Under a 28 mm square motor this plate carries the linear rail and stops the table's outward travel. Datum: the motor's mounting face, its centre line and its underside.

- Motor bracket, 14.5 to 33 mm back: M2.5 threads 5.5 mm either side, at 20.5 and 27 mm; keyway 2.5 × 1 mm, left flank 10 mm left. The housing ahead ends at 14.5 mm. Other housings may stand slightly proud and must not bend the rail.
- Rail: 7 mm wide, 57 long, seat 3 mm down; M2 screws at 6.5, 21.5, 36.5 and 51.5 mm.
- Table and block pass 4.5 mm down. Two table horns, 9.25 to 10.8 mm either side, rise to 1.5 mm below the underside and run from 22.3 to 57.3 mm.
- Two urethane pads, 2 × 2.5 mm and 5.5 mm long from the centre of their 3.4 mm round heads, meet them at 22.3 mm.

The stop gives 130 N forward and, with the tool's weight, 2.9 N m of tipping. 1,500 a year.

The rail must stay straight, so the plate's top touches only the bracket, on a bed 18 mm long. Elsewhere its top is 0.2 mm lower. A key 0.8 high lies against the keyway's left flank for direction and against the housing's back, which takes the 130 N.

I mill it from 6061, 57.5 × 24.5 × 4 mm, which leaves 0.5 mm to the table. The rail's groove is 1 mm deep and 7.7 wide; the rail is pushed to its left flank, and the key is cut from that same flank.

The horns run in grooves 2.5 mm wide and 3 deep. Each ends in a round seat for the pad's head, and the pads have room to bulge.

Tipping about the bed's rear edge loads each front screw with about 2,900 / 29 = 100 N, modest for M2.5. Their button heads, 1.4 mm high, are sunk 2.8 mm, above the rail, so the plate goes on first.

The model, in CadQuery:

```python
"""Guide plate. y runs back from the mounting face; z runs up from the plate's own underside, 4 mm below the motor's."""

import math

import cadquery as cq

CLEAR = {2: 2.2, 2.5: 2.7, 3: 3.4}
SEAM = 0.2  # edge break round the plate's top and bottom
FRAME = 28
FLANGE_T = 1.5
BUFFER_Y = 1.5
HOUSING_L = 13
COLLAR_L = 4.5
COLLAR_Y = -31.8
TRAVEL = 31  # from buffer to pads, for a stroke of 30
HORN_L = 4
WAY_X, WAY_W, WAY_DEEP = 10, 2.5, 3
PAD_L = 5.5
PAD_HEAD_D = 3.5
TABLE_L = 77
TABLE_Y = -48.5
PLATE_L, PLATE_W, PLATE_T, PLATE_R = 57.5, 24.5, 4, 0.5
GROOVE_W, GROOVE_DEEP = 7.7, 1
BED_L, CLEAR_DEEP = 18, 0.2  # the plate bears on the bracket alone, so that no step between the housings bends the rail
KEY_X = -10
KEY_W = 2
KEY_H = 0.8
PLATE_M, PLATE_SCREW_X, PLATE_SCREW_YS = 2.5, 5.5, (20.5, 27)
PLATE_SINK_D = 5
PLATE_SINK_DEEP = 2.8
RAIL_W = 7
RAIL_Y = 0.5
RAIL_L, RAIL_PITCH, RAIL_HOLES = 57, 15, 4
GUIDE_M = 2
HOUSING_Y = FLANGE_T
BRACKET_Y = HOUSING_Y + HOUSING_L
TRAVEL_IN = BUFFER_Y - COLLAR_Y - COLLAR_L
TRAVEL_OUT = TRAVEL - TRAVEL_IN
HORN_AT = TABLE_L - HORN_L
PAD_Y = TABLE_Y + HORN_AT - TRAVEL_OUT - PAD_L
PAD_OFFSET = (PAD_HEAD_D - WAY_W) / 2  # the head stands inward of its groove
RAIL_SCREW_YS = [RAIL_Y + RAIL_L / 2 + (k - (RAIL_HOLES - 1) / 2) * RAIL_PITCH for k in range(RAIL_HOLES)]
PLATE_HOLES = [(side * PLATE_SCREW_X, y) for y in PLATE_SCREW_YS for side in (-1, 1)]

plate = (
    cq.Workplane("XY")
    .box(PLATE_W, PLATE_L, PLATE_T, centered=(True, False, False))
    .edges("|Z")
    .fillet(PLATE_R)
    .faces("|Z")
    .edges()
    .chamfer(SEAM)
)

# clear of flange, housing, stator and cap
bed = cq.Workplane("XY", origin=(0, BRACKET_Y, PLATE_T - CLEAR_DEEP)).box(
    FRAME, BED_L, CLEAR_DEEP, centered=(True, False, False)
)
clearance = (
    cq.Workplane("XY", origin=(0, 0, PLATE_T - CLEAR_DEEP))
    .box(FRAME, PLATE_L, CLEAR_DEEP, centered=(True, False, False))
    .cut(bed)
)
key = cq.Workplane("XY", origin=(KEY_X, BRACKET_Y, PLATE_T)).box(KEY_W, BED_L, KEY_H, centered=False)

# the rail lies against the groove's left flank
groove = cq.Workplane("XY", origin=(-RAIL_W / 2, 0, 0)).box(GROOVE_W, PLATE_L, GROOVE_DEEP, centered=False)

# the horns' grooves, each ending in a seat for its pad's head
pad_x, pad_r = WAY_X - PAD_OFFSET, PAD_HEAD_D / 2
way_in, way_out = WAY_X - WAY_W / 2, WAY_X + WAY_W / 2
way = (
    cq.Workplane("XY")
    .moveTo(way_out, PAD_Y)
    .lineTo(way_out, PAD_Y + PLATE_L)
    .lineTo(way_in, PAD_Y + PLATE_L)
    .lineTo(way_in, PAD_Y + math.sqrt(pad_r**2 - (pad_x - way_in) ** 2))
    .threePointArc((pad_x, PAD_Y - pad_r), (way_out, PAD_Y))
    .close()
    .extrude(WAY_DEEP)
)

plate = plate.cut(clearance).union(key).cut(groove).cut(way).cut(way.mirror("YZ"))

plate = (
    plate.copyWorkplane(cq.Workplane("XY"))
    .pushPoints(PLATE_HOLES)
    .circle(PLATE_SINK_D / 2)
    .cutBlind(PLATE_SINK_DEEP)
    .copyWorkplane(cq.Workplane("XY"))
    .pushPoints(PLATE_HOLES)
    .circle(CLEAR[PLATE_M] / 2)
    .cutThruAll()
    .copyWorkplane(cq.Workplane("XY"))
    .pushPoints([(0, y) for y in RAIL_SCREW_YS])
    .circle(GUIDE_M / 2)
    .cutThruAll()
)

result = plate
```
